We need the end wall that closes a vacuum chamber and carries its vacuum port. Heights are from the chamber's underside.

The 10 mm floor and two 12 mm long walls, all borosilicate glass, end flush in one plane, 100 mm wide overall and 137 mm high. The joint must hold vacuum permanently, with no glue for methanol, acetonitrile or ethanol to attack. A channel in the lid sits over the top edge, from 1.2 mm inside that plane to 13.2 mm outside it.

A 14 mm stem passes through on the centre line, 25 mm up. Its 22 mm head bears on the inside. Outside, a nut at 1 N m clamps a 26 mm sleeve and an O-ring of 14 mm bore and 2.5 mm cord.

Design for 66 kPa below atmosphere, 5 to 40 °C. Users handle the chamber's edges. We build 500 a year.

The wall must carry 66 kPa, join glass without glue and give an O-ring a flat face. Borosilicate plate can be fused to its neighbours and resists the solvents. It is cut, ground and diamond-drilled.

At 100 × 137 mm it covers the ends of the floor and long walls, so vacuum presses the seams shut with 0.066 × 76 × 127 = 640 N.

Across the 76 mm between the long walls, 12 mm glass bends at about 0.75 × 0.066 × 76² / 12² = 2 MPa. The hole could triple that locally to 6 MPa, against a usual lasting stress of about 7. The corner seams also take the long walls' bending and must be tested. In the lid's channel, 12 mm leaves 1.2 mm each side.

The 14.5 mm hole clears the stem by 0.25 mm all round. The O-ring's 16.5 mm contact circle lies 1 mm outside it.

Seam edges stay square so that they close fully. The outer face's edges and the rim's inner edge have 0.5 mm arrises. The four 12 mm edges through the thickness, at the top and bottom corners, would be sharp if left square, and hands meet them too. Each has a 0.5 mm arris, in line with those on the long walls and floor.

The part in build123d (millimetres):

```python
"""Port wall, flat on its inner face: Y is up from mid-height, 68.5 mm above the chamber's underside, and Z points out of the chamber."""

from build123d import *

CHAMBER_W = 100
RIM_Z = 137
WALL = 12
ARRIS = 0.5  # round the outer face, through the thickness at the corners and on the rim's inner edge; none crosses the rim
PORT_Z, PORT_D = 25, 14.5
INSIDE_W = CHAMBER_W - 2 * WALL
ON_BASE = (Align.CENTER, Align.CENTER, Align.MIN)


def make_end_wall():
    with BuildPart() as wall:
        Box(CHAMBER_W, RIM_Z, WALL, align=ON_BASE)
        chamfer(wall.edges().filter_by(Axis.Z) + wall.edges().group_by(Axis.Z)[-1], ARRIS)
        with BuildSketch(Plane.YZ):
            Polygon((RIM_Z / 2 - ARRIS, 0), (RIM_Z / 2, 0), (RIM_Z / 2, ARRIS), align=None)
        extrude(amount=INSIDE_W / 2, both=True, mode=Mode.SUBTRACT)
    return wall.part


with BuildPart() as wall:
    add(make_end_wall())
    with Locations((0, PORT_Z - RIM_Z / 2)):
        Hole(PORT_D / 2)

result = wall.part
```
